Two of these wheels, 6,000 a year, drive the trolley of a small claw crane along round 6 mm chromed rods by friction alone. Each goes on a shaft end 9 mm long, 5.15 mm across with a knurl that rises to 5.4 mm, against a 6 mm shoulder; the rod's centre is 11 mm from the shaft's axis and 4.5 mm out from the shoulder. The wheel carries up to 4 N at 90 rpm, and 35 N standing still if the claw snags; it runs indoors, and plain plastic grips too little, so two bought O-rings, 13 mm inside and 1.5 mm thick, are to touch the rod, 1.4 mm to each side of its centre plane and squeezed by 0.15 mm. A cover edge passes 14.5 mm from the axis.

Only the rubber may touch the rod while driving, because a plastic flank that shared the load would take grip away. The O-ring centres therefore lie at a radius of 7.68 mm, which puts them 3.6 mm from the rod's centre, and the groove's flanks stay about 0.35 mm clear of the rod at the running load. Each ring is stretched about 7% onto a round seat that holds it sideways.

I mould the wheel in acetal, 21 mm across and 9 mm wide. Two mould halves form the groove and the seats; slides form the faces. The 5.1 mm bore presses onto the knurl, which bites in and carries the torque without a key.

A ring pocket, 7 mm deep from the inner face, keeps the section even: about 1.4 mm under the O-ring seats, 1.65 mm round the bore and 2 mm at the closed face. Its walls have 1° of draft.

The model, in CadQuery:

```python
"""Trolley drive wheel. It is tight on a knurl and has a seat for each tyre; its flanks stay clear of the rod."""

import math
import cadquery as cq

DRAFT = 1
SLOPE = math.tan(math.radians(DRAFT))
JOURNAL_BORE = 5.1
ROD_D = 6
ROD_Z = 65.5
TROLLEY_AXLE_Z = 54.5
RUNNER_D, RUNNER_W = 21, 9
VEE_ANGLE = 40
VEE_APEX = ROD_Z - TROLLEY_AXLE_Z - ROD_D / 2 / math.sin(math.radians(VEE_ANGLE))
TYRE_CORD, TYRE_AT, TYRE_SQUEEZE, TYRE_LAND, TYRE_CORE = 1.5, 1.4, 0.15, 7.5, (4.2, 5.6, 7)
TYRE_ANGLE = math.asin(TYRE_AT / ((ROD_D + TYRE_CORD) / 2 - TYRE_SQUEEZE))
TYRE_R = ROD_Z - TROLLEY_AXLE_Z - TYRE_AT / math.tan(TYRE_ANGLE)


def lathe(points):
    """A round piece about Z, from half its section as radius and height."""
    return cq.Workplane("XZ").polyline(points).close().revolve(360, (0, 0, 0), (0, 1, 0))


def core_out(inner, outer, depth):
    """A drafted ring pocket in a moulded wheel, from its inner face."""
    lean = depth * SLOPE
    ring = lathe([(inner, 0), (outer, 0), (outer - lean, depth), (inner + lean, depth)])
    return ring.faces(">Z").edges().fillet(0.5)


def vee_half_width(radius):
    return (radius - VEE_APEX) * math.tan(math.radians(VEE_ANGLE))


def runner(groove, core):
    """A wheel for the 6 mm rod, cored from its inner face; groove is the section of its bottom."""
    rim, bore, middle = RUNNER_D / 2, JOURNAL_BORE / 2, RUNNER_W / 2
    mouth = vee_half_width(rim)
    return (
        lathe([(bore, 0), (rim, 0), (rim, middle - mouth), *groove, (rim, middle + mouth), (rim, RUNNER_W), (bore, RUNNER_W)])
        .faces("<Z or >Z")
        .edges(cq.selectors.RadiusNthSelector(-1))
        .fillet(0.4)
        .cut(core_out(*core))
    )


TYRE_SEATS = [(TYRE_R, RUNNER_W / 2 + side * TYRE_AT) for side in (-1, 1)]

wheel = runner([(TYRE_LAND, RUNNER_W / 2 + side * (TYRE_AT + 0.4 * TYRE_CORD)) for side in (-1, 1)], TYRE_CORE)
for radius, height in TYRE_SEATS:
    seat = (
        cq.Workplane("XZ")
        .pushPoints([(radius + TYRE_CORD / 2, height)])
        .slot2D(2 * TYRE_CORD, TYRE_CORD)
        .revolve(360, (0, 0, 0), (0, 1, 0))
    )
    wheel = wheel.cut(seat)

result = wheel
```
